Guides a spring-loaded pin that keeps a folding lever shut. Datum: the spot face on the lever's outside, plus outward.

- Lever: 6 H7 hole from 0 to −4.7, spot face 8 mm across; a fixed body begins at −5.0. The piece must stay put without a screw.
- Pin at rest: 4.2 mm guide from −4.7 to −3.0, 3 mm stem up to +0.5, 2.4 mm neck beyond. It is pulled outward and must stop after 2.2 mm.
- Spring: 4.1 mm outside, round the stem; it pushes from the pin's guide against this piece, with 4 N at rest and 9 N pulled.
- Knob: rests on this piece at +3.5 and sets the pin's inner position.
- A rough hand may put 100 N on the pin, along it or across it.
- Oil mist. 1,000 a year.

Bore, shank and eye must share one axis or the pin will bind, so all three are turned in one chucking. Free-cutting 303 stainless suits that and stands the oil mist; it is passivated.

The shank is 6.03 mm, a press of 0.03 in the nominal hole, and ends 0.2 mm short of the lever's inner side. A 6.8 mm collar stops it on the spot face, which fixes its depth. The total length is 8 mm, so the knob rests at +3.5.

A 4.3 mm bore guides the pin and holds the spring, and leaves 0.87 mm of wall in the shank. The bore ends at +2.7, where the stem meets the floor after 2.2 mm. The floor is 0.8 mm thick, with a 2.5 mm eye for the neck. A 100 N tug shears it over π × 3 × 0.8 = 7.5 mm², with 13 MPa.

The part in OpenSCAD (millimetres):

```openscad
// Latch sleeve, with its open end at z = 0 and Z outward; the lever's spot face lies at z = 4.5.
//
// SLEEVE_FROM, SLEEVE_SHOULDER, SLEEVE_TO and SLEEVE_FLOOR count outward from a point 30 mm inside the spot face.

$fn = 96;

PIN_CHAMFER = 0.2;
SLEEVE_SEAT_D = 6;  // H7
SLEEVE_SHANK_D = SLEEVE_SEAT_D + 0.03;
SLEEVE_D = 6.8;
SLEEVE_FROM = 25.5;
SLEEVE_SHOULDER = 30;
SLEEVE_TO = 33.5;
SLEEVE_BORE_D = 4.3;
SLEEVE_FLOOR = 32.7;
SLEEVE_EYE_D = 2.5;
SLEEVE_CHAMFER = 0.5;
eps = 0.01;

// The sleeve's outside, from its open end at z = 0.
module sleeve_outside() {
    shank = SLEEVE_SHANK_D / 2;
    collar = SLEEVE_D / 2;
    corners = [
        [0, SLEEVE_FROM],
        [shank - PIN_CHAMFER, SLEEVE_FROM],
        [shank, SLEEVE_FROM + SLEEVE_CHAMFER],
        [shank, SLEEVE_SHOULDER],
        [collar, SLEEVE_SHOULDER],
        [collar, SLEEVE_TO - SLEEVE_CHAMFER],
        [collar - SLEEVE_CHAMFER, SLEEVE_TO],
        [0, SLEEVE_TO]
    ];
    rotate_extrude()
        polygon([for (c = corners) [c[0], c[1] - SLEEVE_FROM]]);
}

difference() {
    sleeve_outside();
    translate([0, 0, -eps])
        cylinder(d = SLEEVE_BORE_D, h = SLEEVE_FLOOR - SLEEVE_FROM + eps);
    translate([0, 0, -eps])
        cylinder(d = SLEEVE_EYE_D, h = SLEEVE_TO - SLEEVE_FROM + 2 * eps);
}
```
